Three of these hold the two end plates of a small gearhead apart, so we need 300,000 a year.

Measured from the rear plate's inner face, the front plate starts at 17 mm. The rear plate is 2 mm thick, with a 2.6 mm hole that widens to 3.4 mm on its outer face. A motor lies on that face, so nothing may stand proud. The joint there is never undone. At the front, an M2 countersunk screw reaches in by 4 mm.

Gear teeth pass 2.3 mm from the pillar's axis. At a stall, each pillar takes up to 45 N sideways between the plates. Grease surrounds it.

The gear teeth leave 2.3 mm, so a 4 mm body clears them by 0.3 mm. Its 17 mm length sets the gap between the plates, and both ends are square shoulders.

At this number, heading from wire beats turning: the 2.6 mm tail is extruded from the 4 mm body, with no metal cut away there. C10C is soft enough to head and then to rivet. The tail is staked into the rear plate's countersink, where it spreads to 3.4 mm and ends flush, as drawn.

Sideways, 45 N × 8.5 mm gives 380 N mm. If the tail took all of it alone, that would be 220 MPa; in fact the shoulder helps.

The other end is drilled 1.6 mm and tapped M2 for 5 mm, one more than the screw needs, and the drill goes 1.5 mm deeper for the tap. That leaves 1 mm of wall round the thread. A small chamfer starts the screw.

The part in build123d (millimetres):

```python
"""Pillar. As staked: its tail fills the countersink of the rear plate."""

from math import radians, tan
from build123d import *

LEAD_IN = 0.3
REAR_PLATE_T = 2
PILLAR_D = 4
PILLAR_L = 17
SPIGOT_D, SPIGOT_HEAD_D, SPIGOT_HEAD_H = 2.6, 3.4, 0.4
PLATE_SCREW_D = 2
PILLAR_THREAD_L = 5


def turned(points):
    """Half section (radius, height), ready to be revolved about z."""
    with BuildSketch(Plane.XZ) as half:
        Polygon(*points, align=None)
    return half.sketch


PILLAR_DRILL_D, PILLAR_DRILL_L = 1.6, PILLAR_THREAD_L + 1.5
spigot = [(0, -REAR_PLATE_T), (SPIGOT_HEAD_D / 2, -REAR_PLATE_T), (SPIGOT_D / 2, SPIGOT_HEAD_H - REAR_PLATE_T), (SPIGOT_D / 2, 0)]

point = PILLAR_DRILL_D / 2 * tan(radians(31))
with BuildPart() as pillar:
    revolve(turned([*spigot, (PILLAR_D / 2, 0), (PILLAR_D / 2, PILLAR_L), (0, PILLAR_L)]), Axis.Z)
    thread_end, drill_end = PILLAR_L - PILLAR_THREAD_L, PILLAR_L - PILLAR_DRILL_L
    revolve(turned([(0, PILLAR_L), (0, drill_end - point), (PILLAR_DRILL_D / 2, drill_end), (PILLAR_DRILL_D / 2, thread_end),
                    (PLATE_SCREW_D / 2, thread_end), (PLATE_SCREW_D / 2, PILLAR_L - LEAD_IN), (PLATE_SCREW_D / 2 + LEAD_IN, PILLAR_L)]), Axis.Z, mode=Mode.SUBTRACT)

result = pillar.part
```
